Every limb of the spider, eight legs and two feelers, ends in the same smooth, glossy foot. Please shape it. The limb's flesh stops at a round face of 94 diameter, and from the middle of that face a steel pipe of 30 outside sticks out by 110. The foot goes over it and stays on. It hangs in the air and touches nothing, but the ground is close: stay within 230 of the face. A keeper may lean on its tip with 100 N. Rain and sun. That is 200 feet a year, all alike.

Two hundred equal feet justify a mould, and foam keeps weight off the far end of the limb. The mould has a core pin that leaves a 30.2 bore, 112 deep: the pipe goes in fully, with 0.1 all round for glue over about 100 cm².

The foot is 200 long. It starts at 94 diameter, flush with the limb, broadens to about 106 by 94 a third of the way along and then tapers to a blunt tip of 16 by 12.

Beyond the pipe the foam has to carry the load alone. There it is about 80 high and 100 wide and solid, and 100 N at the tip, 88 away, gives only 0.14 MPa. The surface has no furrows and is coated smooth.

CAD program (build123d, mm):

```python
"""Foot. The limb's face lies on x = 0 and the tip points to +x; the height is along y and the width along z."""

import math
from build123d import *

THIN_PIPE = {"type": "tube", "d": 30, "wall": 1.2}  # lower legs and palps; precision tube to EN 10305-3
FOOT_L, FOOT_PEG, ANKLE_R = 200, 110, 47
FOOT = [(0, ANKLE_R, ANKLE_R), (30, 48, 51), (60, 47, 53), (90, 44, 52), (120, 39, 49), (148, 33, 43), (172, 27, 35), (191, 18, 24), (FOOT_L, 6, 8)]  # along, half height, half width
GLUE = 0.1  # play of a glued seat
FURROW = 0.11  # depth of the hair furrows over their pitch


def sin(degrees):
    return math.sin(math.radians(degrees))


def cos(degrees):
    return math.cos(math.radians(degrees))


def polar(length, degrees):
    return Vector(length * cos(degrees), length * sin(degrees))


def hairy(a, b, ridges, fullness=2, depth=FURROW, bunch=0):
    """Half an outline from (a, 0) over (0, b) to (-a, 0), with an uneven hair furrow between each two ridges.
    Fullness 2 is an ellipse and 4 nearly square; bunch gathers more ridges on the flat sides."""
    power, step = fullness / (fullness - 1), 180 / ridges

    def reach(angle):
        return (abs(a * cos(angle)) ** power + abs(b * sin(angle)) ** power) ** (1 / power)

    tops = []
    for k in range(ridges + 1):
        before, after = (angle - bunch * sin(4 * angle) for angle in ((k - 0.5) * step, (k + 0.5) * step))
        tops.append((polar(reach(after), before + 90) - polar(reach(before), after + 90)) / sin(after - before))
    points = tops[:1]
    for k, (p, q) in enumerate(zip(tops, tops[1:])):
        sunk = depth * (0.7 + 0.3 * sin(137 * k)) * min(1, 2.5 * sin((k + 0.5) * step))  # furrows fade toward the mould's parting
        points += [p + (q - p) * (0.5 + 0.12 * sin(222 * k)) + (q - p).rotate(Axis.Z, 90) * sunk, q] if depth else [q]
    return points


def ring(plane, half, whole=True):
    points = half + [Vector(p.X, -p.Y) for p in half[-2:0:-1]] if whole else half
    return [plane.origin + plane.x_dir * p.X + plane.y_dir * p.Y for p in points]


def skin(sections):
    """A ruled loft through sections that stand close together. A furrow's flank that twists is creased across."""
    patches = [sections[0][::-1], sections[-1]]
    for near, far in zip(sections, sections[1:]):
        for k in range(len(near)):
            a, b, c, d = near[k - 1], near[k], far[k], far[k - 1]
            twist = (b - a).cross(d - a).normalized().dot(c - a)
            patches += [(a, b, c, d)] if abs(twist) < 1e-8 else [(a, b, c), (a, c, d)] if k % 2 else [(a, b, d), (b, c, d)]
    return Solid(Shell([Face(Wire.make_polygon(patch)) for patch in patches]))


def flowing(rows, steps):
    """More rows, on smooth curves through the given ones."""
    before, after = ([2 * u - v for u, v in zip(*ends)] for ends in (rows[:2], rows[:-3:-1]))
    rows, shares = [before, *rows, after], [k / steps for k in range(steps)]
    return [[b + t / 2 * (c - a + t * (2 * a - 5 * b + 4 * c - d + t * (3 * (b - c) + d - a))) for a, b, c, d in zip(*rows[k:k + 4])] for k in range(len(rows) - 3) for t in shares] + [rows[-2]]


def foot_outside():
    return skin([ring(Plane.YZ.offset(x), hairy(high, wide, 20, depth=0)) for x, high, wide in flowing(FOOT, 3)])


def foot_bore():
    return Solid.make_cylinder(THIN_PIPE["d"] / 2 + GLUE, 2 * FOOT_PEG + 2, Plane.YZ.offset(-FOOT_PEG))


with BuildPart() as foot:
    add(foot_outside())
    add(foot_bore(), mode=Mode.SUBTRACT)

result = foot.part
```
